- Keeps a squeegee blade straight and lets its tilt be set by hand, 0 to 30 degrees. Datum: the tilt axis, with the blade upright.
- Side plates: inner faces 980 apart, each with a hole for an M8 pivot screw on the axis and a curved slot for an M6 lock screw at 20 mm radius below it.
- Blade: its back face lies 10 in front of the axis and its edge 62 below. Ten M5 screws clamp it through a strip, at 100 pitch, 8 below the axis.
- A bar's underside is 28 above the axis at every tilt.
- Load: 300 N spread along the edge, and 150 N of drag.
- The edge should stay straight within 0.25 mm.
- Paste and solvent splash. Two a year.

Straightness decides the section. The holder is held only at its ends, so 300 N spread over 980 mm bends it like a simple beam. With the drag included, a solid 50 x 40 bar bows 0.16 mm upright and about 0.2 mm at 30 degrees, inside the 0.25 asked.

It is 6061 flat bar, sawn to 980 mm from stock thicker than 40 mm. Such bar can come 1 mm or more out of straight over this length, and the blade follows its front face, while bending at 30 degrees leaves only 0.05 mm. So front and back are milled to 40 mm, the front flat within 0.05 mm, before the bar is drilled in a jig.

The pivot sits 10 mm behind the blade's face and 23 mm below the top. The upper front corner then swings on a 25 mm radius and clears the bar by 3 mm at any tilt.

Ten M5 threads hold blade and strip. Each end has an M8 thread for the pivot and an M6 thread 20 mm below it for the lock.

The model, in CadQuery:

```python
"""Blade holder. Tilts about x; with the blade upright, y points up and z to the front."""

import cadquery as cq

SIDES = (-1, 1)
PITCH = {4: 0.7, 5: 0.8, 6: 1, 8: 1.25, 10: 1.5, 12: 1.75}
BAR_L = 980
HOLDER_H, HOLDER_T, HOLDER_FACE = 50, 40, 10  # bows 0.13 upright under 300 N, without the drag
STRIP_YS = (-27, 18)
BLADE_SCREWS = [(100 * k - 450, -8) for k in range(10)]
LOCK_R = 20


def drill(body, d, plane, points, depth):
    return body.cut(cq.Workplane(plane).pushPoints(points).circle(d / 2).extrude(-depth))


def tap(body, m, plane, points, depth):
    """A blind thread, drilled three pitches deeper."""
    pitch = PITCH[m]
    body = drill(body, m, plane, points, depth)
    return drill(body, round(m - pitch + 0.01, 1), plane, points, depth + 3 * pitch)


holder = (
    cq.Workplane("XY", origin=(0, STRIP_YS[0], HOLDER_FACE - HOLDER_T))
    .box(BAR_L, HOLDER_H, HOLDER_T, centered=(True, False, False))
)
front = cq.Plane(origin=(0, 0, HOLDER_FACE), xDir=(1, 0, 0), normal=(0, 0, 1))
holder = tap(holder, 5, front, BLADE_SCREWS, 14)
for s in SIDES:
    end = cq.Plane(origin=(s * BAR_L / 2, 0, 0), xDir=(0, 1, 0), normal=(s, 0, 0))
    holder = tap(holder, 8, end, [(0, 0)], 18)
    holder = tap(holder, 6, end, [(-LOCK_R, 0)], 12)

result = holder
```
